When a robot vacuum hits furniture, its 0.1 kg bumper slides back 3.5 mm and must be pushed out again against about 0.3 N of friction. Other springs hold it over the last millimetre. Measure from a screw hole for an ST2.2 screw in the top of a 4.8 mm post. Ahead of it, the bumper's inner wall is an arc of 147.6 mm radius, concave toward the post, with its crest 23.6 mm away. Two upright chassis posts can back the spring: their front faces lie 8.7 mm ahead, from 18.3 to 22.7 mm to either side, and pass the seat's level above and below. Two lugs, 8.2 mm apart, rise 1.6 mm beside the screw. Indoor air, some damp; 60,000 a year.

One strip of hard 301 stainless does the whole job, stamped and bent in a progressive die. It is 4 mm high, 0.3 mm thick and 99 mm across. The straight middle lies against the two backing posts. From there each wing leans forward by 12.5° and just touches the bumper at its tip.

The free wing is about 27 mm long. With the flexing of the middle, it gives about 0.18 N/mm, so both wings push with 1.2 N at 3.5 mm. The bending stress at the post is 0.62 N × 27 mm / 0.06 mm³ = 280 MPa, low for hard strip.

An 8 mm wide tab turns back over the screw post and fits between the lugs, so one screw holds the spring and it cannot twist. All bends have an inside radius of 1.2 mm, four times the thickness.

The part in OpenSCAD (millimetres):

```openscad
// Bumper spring. A bow of spring strip; its origin is the middle of its rear face, the wings lean toward -y.

$fn = 96;
eps = 0.01;

SMALL_CLEAR = 2.4;

// The point at that distance and angle from another.
function step(point, distance, angle) = point + distance * [cos(angle), sin(angle)];

// The points of an arc, from one angle to another.
function arc(centre, r, from, to) =
    let (n = ceil(abs(to - from) * $fn / 360))
    [for (i = [0:n]) step(centre, r, from + (to - from) * i / n)];

LEAF_Y = -132.8;
LEAF_Z = 37.5;
LEAF_W = 4;
LEAF_T = 0.3;
LEAF_R = 1.2;
LEAF_SCREW_Y = -124;
LEAF_HALF = 23;
LEAF_WING = 27;
LEAF_ANGLE = 12.5;
LEAF_TAB = 8;
LEAF_SEAT = LEAF_Z + LEAF_W / 2 + 2 + LEAF_R;

outer = LEAF_R + LEAF_T;
centre = [LEAF_HALF, -outer];
back = step(centre, outer, 90 - LEAF_ANGLE);
front = step(centre, LEAF_R, 90 - LEAF_ANGLE);
half = concat(
    arc(centre, LEAF_R, 90, 90 - LEAF_ANGLE),
    [step(front, LEAF_WING, -LEAF_ANGLE), step(back, LEAF_WING, -LEAF_ANGLE)],
    arc(centre, outer, 90 - LEAF_ANGLE, 90)
);
top = LEAF_SEAT - LEAF_Z;
reach = LEAF_SCREW_Y - LEAF_Y;

// An outline from one half, listed front to rear.
module symmetric(half) {
    polygon(concat(half, [for (i = [len(half) - 1:-1:0]) [-half[i].x, half[i].y]]));
}

module bow() {
    linear_extrude(LEAF_W, center = true)
        symmetric(half);
}

// The tab rises from the bow and bends back to the screw; its outline is drawn in y and z.
module tab() {
    bend = [LEAF_R, top - LEAF_R];
    rotate([90, 0, 90])
        linear_extrude(LEAF_TAB, center = true)
            polygon(concat(
                [[-LEAF_T, 0], [0, 0]],
                arc(bend, LEAF_R, 180, 90),
                [[reach + 3.5, top], [reach + 3.5, top + LEAF_T]],
                arc(bend, outer, 90, 180)
            ));
}

difference() {
    union() {
        bow();
        tab();
    }
    translate([0, reach, top - eps])
        cylinder(d = SMALL_CLEAR, h = LEAF_T + 2 * eps);
}
```
